- Closes the inboard side of a wheel's gearcase, keeps the grease in, and steadies the gears' dowels.
- Datum: the gearcase's rim, and the axle's axis as (rearward, upward) in mm.
- Gearcase: an open room round (0, 0), (2.8, 31.9), (13.4, 61.0) and (31.8, 79.4), with radii 28, 27, 23.8 and 15.5 and a 2.5 wall. A spring's seat beside it, up to 42.5 rearward and 30 to 50 upward, is open on this side too.
- Screw bosses for 2.9 mm screws at (-26.8, -18.8), (23.1, -23.1), (-24.7, 47.7), (37.0, 98.9).
- Dowels: 4 mm at (2.8, 31.9) and 3 mm at (13.4, 61.0), pressed to the bottom of the gearcase's holes and standing 1.7 beyond the rim. Worst side load is about 50 N, on the larger. The gears' hubs on them, 7.6 and 6.6 across, begin 0.8 inside the rim.
- The wheel well's wall is only 5.4 beyond the rim near the top, and the gearcase swings past it with some side play.
- Spray and grit outside. 300 a year.

The narrow gap to the well's wall rules the design. A flat plate of 2.5 mm leaves 2.9 mm, and ordinary screw heads 2.4 mm high would take nearly all of it. The four screws are therefore countersunk, in 5.7 mm seats, and lie flush.

The plate follows the gearcase's outline with its screw ears, and covers the spring's seat as well. Liquid gasket seals the joint.

The dowels end in blind holes, so no grease leaks past them: 0.8 mm remains behind. Low pads on the inner face, 0.6 mm high, lengthen each hole to 3 mm, of which the dowel takes 2.3 mm, and clear the gears' hubs by 0.2 mm. The lead-in and the dowel's bevelled end take 0.4 mm each, so 1.5 mm bears. On the 4 mm dowel 50 N then gives 50 / (4 × 1.5) = 8 MPa, and 13 MPa if the dowel is 0.5 mm short, easy for glass-filled nylon. Each hole has a lead-in, because both dowels must be found at once when the cover goes on.

A dowel may be 0.5 mm over its length. In a hole that ended 1.7 mm beyond the rim, just where the dowel ends, it would hold the cover 0.5 mm off the rim and spoil the seal. Both holes therefore reach 2.4 mm beyond the rim, which leaves the longest dowel 0.2 mm. A pad on the outer face behind each, 0.7 mm high and 8 or 7 mm across, keeps the 0.8 mm there. The well's wall is at least 2.2 mm from these pads.

It is moulded flat and gated at its edge.

CAD program (CadQuery, mm):

```python
"""Left gear cover."""

from math import acos, atan2, cos, degrees, hypot, radians, sin
import cadquery as cq

WALL = 2.5
BOSS_D = 6.5
SCREW_HOLE = 3.3
COVER_T = 2.5
SUNK_HEAD_H = 1.7
SUNK_SEAT_D = 5.7
STAGES = ((1, 12, 52), (1, 12, 50), (0.8, 10, 55))  # module, pinion, wheel, from the axle to the motor: 99.3 to 1
STAGE_WAYS = (85, 70, 45)
GEAR_PIN_D = (4, 3)
GEAR_PIN_Z = -1.7
PIN_ROOM = 0.7  # beyond a dowel's end, as a dowel may be 0.5 too long
SPRING_U = 38.5
SPRING_V = 40


def polar(r, angle, about=(0, 0)):
    return about[0] + r * cos(radians(angle)), about[1] + r * sin(radians(angle))


def centres(stage):
    return stage[0] * (stage[1] + stage[2]) / 2


GEAR_AT = [(0, 0)]  # axle, second cluster, first cluster, motor
for stage, heading in zip(STAGES, STAGE_WAYS):
    GEAR_AT.append(polar(centres(stage), heading, GEAR_AT[-1]))
GEAR_ROOM = [m * (z / 2 + 1) + 1 for m, _, z in STAGES] + [15.5]
COVER_SCREWS = [polar(GEAR_ROOM[k] + WALL + 2.2, way, GEAR_AT[k]) for k, way in ((0, 215), (0, 315), (1, 150), (3, 75))]


def belt(circles, height):
    """The plate that a belt encloses from each circle (x, y, r) to the next."""
    x, y, r = circles[0]
    plate = cq.Workplane("XY").center(x, y).circle(r).extrude(height)
    for x, y, r in circles[1:]:
        plate = plate.union(cq.Workplane("XY").center(x, y).circle(r).extrude(height))
    for a, b in zip(circles, circles[1:]):
        way = degrees(atan2(b[1] - a[1], b[0] - a[0]))
        off = degrees(acos((a[2] - b[2]) / hypot(b[0] - a[0], b[1] - a[1])))
        points = [polar(a[2], way - off, a), polar(b[2], way - off, b), polar(b[2], way + off, b), polar(a[2], way + off, a)]
        plate = plate.union(cq.Workplane("XY").polyline(points).close().extrude(height))
    return plate


def turned(*points):
    """The solid of an outline (r, z) revolved about z."""
    return cq.Workplane("XZ").polyline(points).close().revolve(360, (0, 0), (0, 1))


def pin_hole(d, z0, z1, size=0.4):
    """A blind hole from z1 down to z0, with a lead-in at its mouth."""
    return turned((0, z0), (d / 2, z0), (d / 2, z1 - size), (d / 2 + size, z1), (0, z1))


def screw_hole(d=2.9):
    """A through hole with the seat of a 90 degree countersunk head in the outer face."""
    rim = -COVER_T + SUNK_HEAD_H - (SUNK_SEAT_D - d) / 2
    return turned(
        (0, -COVER_T),
        (SUNK_SEAT_D / 2, -COVER_T),
        (SUNK_SEAT_D / 2, rim),
        (SCREW_HOLE / 2, rim + (SUNK_SEAT_D - SCREW_HOLE) / 2),
        (SCREW_HOLE / 2, 0),
        (0, 0),
    )


# The gearcase's outline with its screw ears and its spring seat
cover = belt([(*at, r + WALL) for at, r in zip(GEAR_AT, GEAR_ROOM)], -COVER_T)
for at in COVER_SCREWS:
    cover = cover.union(cq.Workplane("XY").center(*at).circle(BOSS_D / 2 + 0.3).extrude(-COVER_T))
cover = cover.union(
    cq.Workplane("XY")
    .polyline([(25, SPRING_V - 9.6), (SPRING_U + 4, SPRING_V - 9.6), (SPRING_U + 4, SPRING_V + 9.6), (25, SPRING_V + 9.6)])
    .close()
    .extrude(-COVER_T)
)

for at, d in zip(GEAR_AT[1:], GEAR_PIN_D):
    pad = cq.Workplane("XY", origin=(*at, -COVER_T - PIN_ROOM)).circle((d + 4) / 2).extrude(COVER_T + PIN_ROOM + 0.6)
    cover = cover.union(pad)  # a pad on each face
    cover = cover.cut(pin_hole(d + 0.05, GEAR_PIN_Z - PIN_ROOM, 0.6).translate((*at, 0)))

for at in COVER_SCREWS:
    cover = cover.cut(screw_hole().translate((*at, 0)))

result = cover
```
